This lever drags a 6.35 x 0.38 mm band downwards, away from a fixed head. Datum: tool origin, x forward, y up, z from the lever's middle; mm.

- Pivot: 4.763 dowel (11,2), swing 11.3°.
- Drive: 3.969 pin (3.7,−3.6), an arm on each side from z ±1.6.
- Gripper: 4 thick, on a 3.175 pin (39.5,8). Above the pin its horn reaches 5 back. It wedges the band with 1.5 kN against a face at x 47.0.
- Gripper spring: 3 diameter, 8 long, from (38.9,3.4) backwards, rising 8°.
- Return spring: hooks on at (−2.8,19.3), z 3.
- Shell: its inner wall, at z 6.4, keeps that hook on.
- Lever spring: 5 diameter, slants past our rear at z −3.7.
- Head: underside y 12.8, the rest stop.
- Hand lever: its fork leaves z ±4.3 between x 10 and 40, and pushed fully forward it reaches x 43 at y 5. Its dowel is at (23,11), and a 4 pin moves between (18.5,5.8) and (16.1,11.2). On that pin, at mid-width, sits a link 2 thick that reaches 3.3 round it and rises ahead of our rear end. A corner of ours at (26.1,−6.4) must block its stroke.

Pull is 356 N, on oily band. Make 2,000 a year.

Three widths follow from the neighbours: a 3 mm tail between the arms, an 8 mm body inside the fork, and a 12.4 mm tip round the band. Such a shape is best investment cast, in 42CrMo4, with a slide for the gripper's slot. It is then drilled, the band's window is broached, and after hardening to 47 HRC the bores are ground.

The band pulls 36 mm from the pivot: 356 N x 36 mm = 12.8 Nm. The drive pin is 9.2 mm from the pivot and so takes 1.4 kN. The neck near x 18.5 is 8 x 3 mm and bends to about 320 MPa.

The window is 6.7 x 2.2 mm. Ahead of it 6 mm of metal, 5 mm at the height of the teeth, backs the band against the gripper's wedge. The drill for the spring's pocket comes in from the front and nicks the lower lip of this metal by 0.6 mm. That is 2.5 mm below the teeth and does no harm once deburred.

The upper edge is hollowed to clear the hand lever's dowel, its moving pin and the link on that pin. Below, a squared prop ends at the blocking corner. A thin horn rises at the rear with a 3.2 mm stud for the return spring.

The part in CadQuery (millimetres):

```python
"""Pull-up lever."""

from math import cos, radians, sin
import cadquery as cq


def turned(point, angle, origin=(0, 0)):
    """A corner (x, y) or (x, y, radius), turned by angle and measured from origin."""
    c, s = cos(radians(angle)), sin(radians(angle))
    return (origin[0] + point[0] * c - point[1] * s, origin[1] + point[0] * s + point[1] * c, *point[2:])


TIGHT_S = 3.16
TIGHT_M = 3.95
RUN_L = 4.8
PULL_PIVOT = (11, 2)
ARM_PIVOT = (3.7, -3.6)
HEAD_BOTTOM = 12.8
BAND_X = 46
BAND_GAP = 0.6
BAND_SLOT = 6.7
BLADE_X = BAND_X + BAND_GAP
GRIPPER_SLOT = 4.5
GRIPPER_REACH = 7.5
GRIPPER_BACK = 3.8
HORN_BACK = 5.6
SEAT, SEAT_TILT, POCKET_D, POCKET_DEPTH = (-0.6, -4.6), -8, 3.2, 8
ANVIL_X = BLADE_X + 0.4
DRAG_PIVOT = (ANVIL_X - GRIPPER_REACH, 8)
TIP_HALF, BODY_HALF, TAIL_HALF, TIP_FRONT = 6.2, 4, 1.5, 53
PROP = (26.1, -6.4)
PROP_FACE = 65
PULL_TIP = [(43.4, HEAD_BOTTOM), (43.4, 5.6), (45.2, 2.2), (TIP_FRONT, 7, 0.6), (TIP_FRONT, HEAD_BOTTOM)]
PULL_BODY = [(31.5, HEAD_BOTTOM, 1), (18.5, PROP[1], 0.8), (*PROP, 0.5), turned((7.7, 0, 3), PROP_FACE, PROP), (42.7, 0.6, 2), PULL_TIP[2],
             (46, 6), (46, HEAD_BOTTOM)]
PULL_TAIL = [(31, 7.2), (25.5, 7.2, 2), (21.8, 1.6, 4), (15.1, 1.6, 3), (13.4, 6, 3.4), (5, 6, 3), (-0.7, 2, 3), (-0.5, -8.2, 4), (12, -8, 10),
             (18.5, PROP[1], 10), (24, PROP[1])]
PULL_HORN, HORN_LOW = [(8, 3), (1.5, 21.5, 2.5), (-4.9, 21.5, 2), (-4.9, 17.1, 2), (-1.2, 17.1, 1.2), (-0.2, -1)], -0.6  # the lever spring passes below
STUD, STUD_D, STUD_TOP = (-2.8, 19.3), 3.2, 6  # takes the return spring, which the shell keeps on it
BAND_WINDOW = 2.2


def outline(corners):
    """A face through corners (x, y), or (x, y, radius) where they are rounded."""
    points = [cq.Vector(corner[0], corner[1], 0) for corner in corners]
    face = cq.Sketch().face(cq.Wire.makePolygon(points, close=True))
    for x, y, *radius in corners:
        if radius:
            face = face.vertices(cq.selectors.NearestToPointSelector((x, y, 0))).fillet(radius[0]).reset()
    return face


def prism(corners, z0, z1):
    """The outline from z0 to z1."""
    return cq.Workplane("XY", origin=(0, 0, z0)).placeSketch(outline(corners)).extrude(z1 - z0)


def slab(corners, half, edge=0):
    """The outline to each side of the middle plane, with chamfered edges."""
    part = prism(corners, -half, half)
    if edge:
        part = part.faces("|Z").edges().chamfer(edge)
    return part


def holes(points, diameter):
    """Cutters for holes right through, along z."""
    return cq.Workplane("XY", origin=(0, 0, -20)).pushPoints(points).circle(diameter / 2).extrude(40)


def spring_seat(pivot):
    """The plane of a gripper's heel, with z down the spring's pocket."""
    return cq.Plane(origin=(pivot[0] + SEAT[0], pivot[1] + SEAT[1], 0), xDir=(0, 0, 1), normal=(*turned((-1, 0), SEAT_TILT), 0))


def gripper_room(pivot, front, above=6, below=12):
    """The slot for a gripper, which is deeper behind its horn."""
    corners = [(-GRIPPER_BACK, -below), (front - pivot[0], -below), (front - pivot[0], above), (-HORN_BACK, above), (-HORN_BACK, 1.5), (-GRIPPER_BACK, -0.5)]
    return slab([turned(corner, 0, pivot) for corner in corners], GRIPPER_SLOT / 2)


def pull_up_casting():
    stud = cq.Workplane("XY").center(*STUD).circle(STUD_D / 2).extrude(STUD_TOP)
    return (
        slab(PULL_TIP, TIP_HALF, 0.5)
        .union(slab(PULL_BODY, BODY_HALF))
        .union(slab(PULL_TAIL, TAIL_HALF))
        .union(prism(PULL_HORN, HORN_LOW, TAIL_HALF))
        .union(stud)
        .cut(gripper_room(DRAG_PIVOT, ANVIL_X - 0.15))
    )


band_window = cq.Workplane("XY", origin=(ANVIL_X - BAND_WINDOW / 2, 5, 0)).box(BAND_WINDOW, 20, BAND_SLOT)
spring_pocket = cq.Workplane(spring_seat(DRAG_PIVOT)).circle(POCKET_D / 2).extrude(POCKET_DEPTH)

result = (
    pull_up_casting()
    .cut(band_window)
    .cut(spring_pocket)
    .cut(holes([PULL_PIVOT], RUN_L))
    .cut(holes([ARM_PIVOT], TIGHT_M))
    .cut(holes([DRAG_PIVOT], TIGHT_S))
)
```
